Behind the rear skin of a round shop robot, one piece holds the emergency stop and the main switch; 100 are made a year. Measured from the robot's upright axis and the floor, the skin is 3 mm thick with an inside radius of 237 mm at a height of 210, leans inward by 1° and is straight from 178 up to 242; at that height of 210 it has a 50 mm opening at 20° for the stop and a 24 mm one at 0° for the main switch. Both switches have M16 barrels 9.5 mm long with 3 mm nuts, the stop's 30 mm head rises 27 mm from its seat and must end 8 mm proud of the skin, the main switch rises 1.5 mm and must lie at least 4 mm below it, and a hand may strike the stop with 100 N.

The switches need flat seats at two depths behind a curved, leaning skin. At 100 a year that is a printed PA12 part.

The stop must end at 240 + 8 = 248 mm, so its seat lies at 221. The main switch sits at 233, which puts its face 5.5 mm below the skin, out of the way of a passing sleeve. Each seat is the floor of a round well as wide as the skin's opening. The stop's well leaves 10 mm all round its head.

Well walls and floors are 2 mm. Floor and nut use 5 of the barrel's 9.5 mm. The holes are 16.2 mm.

A curved wall 2.5 mm thick joins the wells. It is 60 mm high, spans 35° and follows the skin's lean with 0.1 mm for adhesive. About 6,300 mm² of bond remain round the wells, so a 100 N blow pulls on it with 0.02 MPa on average, and the skin needs no visible screws.

CAD program (build123d, mm):

```python
"""Switch panel. The origin is on the robot's axis, 156 above the floor, level with the seam at the skin's lower edge."""

import math
from build123d import *

SHELL_R, SHELL_DRAFT = 241, 1
WALL = 3  # of the skin
SEAM_HIGH = 156
STOP_AT, MAIN_AT = (20, 50, 221), (0, 24, 233)  # angle, well's diameter and radius of its floor; the stop button stands 8 proud of the shell
SWITCH_Z, SWITCH_PANEL_H, LINER_T, WELL_WALL = 210, 60, 2.5, 2
BARREL_HOLE = 16.2
UP, DOWN = (Align.CENTER, Align.CENTER, Align.MIN), (Align.CENTER, Align.CENTER, Align.MAX)
X = Vector(1, 0, 0)
Y = Vector(0, 1, 0)
sin, cos, tan = (lambda a, f=f: f(math.radians(a)) for f in (math.sin, math.cos, math.tan))


def polar(r, angle):
    return r * cos(angle), r * sin(angle)


def facing(point, z_dir, x_dir=None):
    """A place whose z runs along z_dir."""
    return Plane(point, x_dir or (Y if abs(Vector(z_dir).X) > 0.9 else X), z_dir).location


def radial(angle, r, z):
    return facing((*polar(r, angle), z), (*polar(1, angle), 0), (*polar(1, angle + 90), 0))


def bore(d, depth):
    Cylinder(d / 2, depth, align=DOWN, mode=Mode.SUBTRACT)


def half_section(*points, rounds=None):
    """The face to revolve about z through points (r, z); rounds gives the radius at some of them."""
    with BuildSketch(Plane.XZ) as section:
        Polygon(*points, align=None)
        for point, radius in (rounds or {}).items():
            fillet(section.vertices().sort_by_distance(point)[0], radius)
    return section.sketch


def shell_radius(z, inset=0):
    """At z from the seam."""
    return SHELL_R - inset - z * tan(SHELL_DRAFT)


def liner(z0, z1, start, end):
    """A curved wall that is bonded inside the upper shell."""
    low, high = z0 - SEAM_HIGH, z1 - SEAM_HIGH
    outer, inner = ([(shell_radius(z, WALL + 0.1 + t), z) for z in (low, high)] for t in (0, LINER_T))
    revolve(half_section(*outer, *inner[::-1]).rotate(Axis.Z, start), Axis.Z, end - start)


with BuildPart() as panel:
    liner(SWITCH_Z - SWITCH_PANEL_H / 2, SWITCH_Z + SWITCH_PANEL_H / 2, MAIN_AT[0] - 6, STOP_AT[0] + 9)
    for angle, d, floor in (STOP_AT, MAIN_AT):
        with Locations(radial(angle, floor, SWITCH_Z - SEAM_HIGH)):
            with Locations((0, 0, -WELL_WALL)):
                Cylinder(d / 2 + WELL_WALL, SHELL_R - 2 * WALL - floor + WELL_WALL, align=UP)
            Cylinder(d / 2, 40, align=UP, mode=Mode.SUBTRACT)
            bore(BARREL_HOLE, 2 * WELL_WALL)

result = panel.part
```
